- Carries the used-tip bin of a benchtop pipetting robot, in the compartment under the deck. The user draws the bin out forwards.
- Datum: cabinet floor, inner face of the right side frame, and cabinet front plane.
- Bin: 170 wide, 250 deep, 110 mm high. Its base stands 48 mm above the floor; its centre is 91 mm from the frame and 165 mm behind the front.
- Tips fall through a 24 x 110 mm slot centred 134 mm from the frame and 172 mm behind the front. The bin must not be pushed back past its place.
- Side frame: two M4 tapped holes, 32 mm above the floor, 70 and 160 mm behind the front.
- The floor is flat and may carry load.
- Load: full bin, 20 N at most. Drips and 70% ethanol.
- 150 a year.

The bin needs a raised floor, a backstop and a free front, and one folded sheet gives all three. I use 2 mm aluminium 5052, laser-cut, bent and powder coated against drips.

The front and left edges turn down 48 mm and stand on the cabinet floor. The right edge turns down 26 mm and takes the two frame screws in 4.5 mm holes. So three sides are carried and only two screws are needed. Their heads sit under the shelf, though, and with a plain left edge no straight driver would reach them: the front and left edges would shut them in, and the gap at the rear is 46 mm high with the front screw 222 mm inside. So the left edge has two 10 mm holes in line with the screws, 32 mm above the floor and 70 and 160 mm behind the front. M4 button heads, 7.6 mm across, pass through them on a 2.5 mm hexagon driver with a 200 mm blade; the sockets lie 178 mm in. A 250 mm wide strip spanning 177 mm sags about 0.2 mm under 20 N.

The rear edge turns up and ends 6 mm above the bin's rim. It stops the bin under the slot and keeps stray tips from dropping behind it. There is no side guide: the bin has 5 mm of shelf to its left and 6 mm to the frame, and the slot stays over it anywhere in that play.

CAD program (build123d, mm):

```python
"""Bin shelf, drawn in its place in the cabinet: the right frame's inner face is at x = 434, the front plane at y = 0 and the floor at z = 40; y runs to the rear."""

from build123d import *

LEFT, RIGHT, FRONT, BACK, DOWN, UP = (-1, 0, 0), (1, 0, 0), (0, -1, 0), (0, 1, 0), (0, 0, -1), (0, 0, 1)
CUT = Mode.SUBTRACT
UNDER = (Align.CENTER, Align.CENTER, Align.MAX)
CLEAR = {2.5: 2.9, 3: 3.4, 4: 4.5, 5: 5.5, 8: 9}  # clearance holes
T, BEND = 2, 4  # sheet thickness and outside bend radius
INNER, PLATE = 434, 8
FLOOR_Z = 40
THROAT_Y = 45
BIN_HOLES = [(70, 72), (160, 72)]
BIN = (170, 250, 110)
BIN_AT = (343, 165, 88)


def seat(point, way, across=None):
    """A place whose z axis points along way."""
    return Plane(point, x_dir=across, z_dir=way).location


def sideways(x, points, way=RIGHT):
    return [seat((x, y, z), way) for y, z in points]


def drill(places, d, depth=PLATE):
    with Locations(*places):
        Cylinder(d / 2, depth, align=UNDER, mode=CUT)


def block(xs, ys, zs, mode=Mode.ADD):
    with Locations((sum(xs) / 2, sum(ys) / 2, sum(zs) / 2)):
        Box(*[abs(b - a) for a, b in (xs, ys, zs)], mode=mode)


def flange(start, end, inward, way, height, t=T):
    """A square bend of inside radius t and its flange, along the outside corner from start to end."""
    with BuildPart() as p:
        with BuildSketch(Plane(start, x_dir=inward, z_dir=Vector(inward).cross(Vector(way)))):
            with Locations((2 * t, 2 * t)):
                Circle(2 * t)
                Circle(t, mode=CUT)
            Rectangle(2 * t, 2 * t, align=Align.MIN, mode=Mode.INTERSECT)
            with Locations((0, 2 * t)):
                Rectangle(t, height - 2 * t, align=Align.MIN)
        run = Vector(end) - Vector(start)
        extrude(amount=run.length, dir=run.normalized())
    return p.part


left, front, rear, z = BIN_AT[0] - BIN[0] / 2 - 5, 34, BIN_AT[1] + BIN[1] / 2 + T, BIN_AT[2]
xs, ys = (left + BEND, INNER - BEND), (front + BEND, rear - BEND)
with BuildPart() as p:
    block(xs, ys, (z - T, z))
    add(flange((xs[0], front, z), (xs[1], front, z), BACK, DOWN, z - FLOOR_Z))
    add(flange((INNER, THROAT_Y, z), (INNER, ys[1], z), LEFT, DOWN, 26))
    add(flange((left, ys[0], z), (left, ys[1], z), RIGHT, DOWN, z - FLOOR_Z))
    add(flange((xs[0], rear, z - T), (xs[1], rear, z - T), FRONT, UP, BIN[2] + 8))
    drill(sideways(INNER, BIN_HOLES), CLEAR[4])
    drill(sideways(left + T, BIN_HOLES), 10)  # a long driver reaches the frame screws through these

result = p.part
```
